- Needed: 6,000 a year, three in each servo, as small bearings set in an aluminium case.
- Seat: a hole, 3.5 mm diameter and 2.5 mm deep, blind in two of the three places.
- Two of them carry the 2 mm ground steel journals of a gear. The third steadies the free end of a fixed 2 mm m6 pin, which slides in when the case is closed.
- The gears' end faces run 0.3 mm from the mouth of the seat and need something to rub on other than aluminium.
- Worst load: about 400 N sideways on the fixed pin at stall. The journals turn at up to 970 rpm, greased.

Steel journals would soon wear a bare aluminium hole, so each seat gets a phosphor bronze bush, turned from bar. One design serves all three places.

The body is 3.53 mm in the 3.5 mm seat, a press of 0.03 mm, with a chamfer to start it straight. It is 2.4 mm long, so the flange seats before the end reaches the bottom of the hole. The press closes the bore by about 0.01 mm. Bored to 2.02 mm, it ends near 2.01 mm, which still lets an m6 pin slide in.

The flange is 4.4 mm across and 0.25 mm thick. It takes the gear's end thrust and leaves a gap of 0.05 mm. Under 400 N, the pressure over a 2 x 2.4 mm bearing area is 83 MPa, which the bronze takes at standstill. A small countersink at the flange guides the pin in during closing.

The part in CadQuery (millimetres):

```python
"""Pin insert."""

import cadquery as cq

LEAD_IN = 0.2
INSERT_SEAT, INSERT_PRESS, INSERT_L, INSERT_BORE, INSERT_FLANGE_D, INSERT_FLANGE_T = 3.5, 0.03, 2.5, 2.02, 4.4, 0.25


def turned(profile):
    """Revolves (diameter, z) corners about z."""
    return (
        cq.Workplane("XZ")
        .polyline([(d / 2, z) for d, z in profile])
        .close()
        .revolve(360, (0, 0, 0), (0, 1, 0))
    )


def insert_profile():
    d = INSERT_SEAT + INSERT_PRESS
    return [(d - 2 * LEAD_IN, -INSERT_L + 0.1), (d, -INSERT_L + 0.1 + LEAD_IN), (d, 0), (INSERT_FLANGE_D, 0), (INSERT_FLANGE_D, INSERT_FLANGE_T)]


hole = INSERT_BORE

outside = insert_profile()

# A 45 degree lead-in at the mouth of the hole
result = (
    turned([(hole, outside[0][1]), *outside, (hole, INSERT_FLANGE_T)])
    .faces(">Z")
    .edges(cq.selectors.RadiusNthSelector(0))
    .chamfer(0.1)
)
```
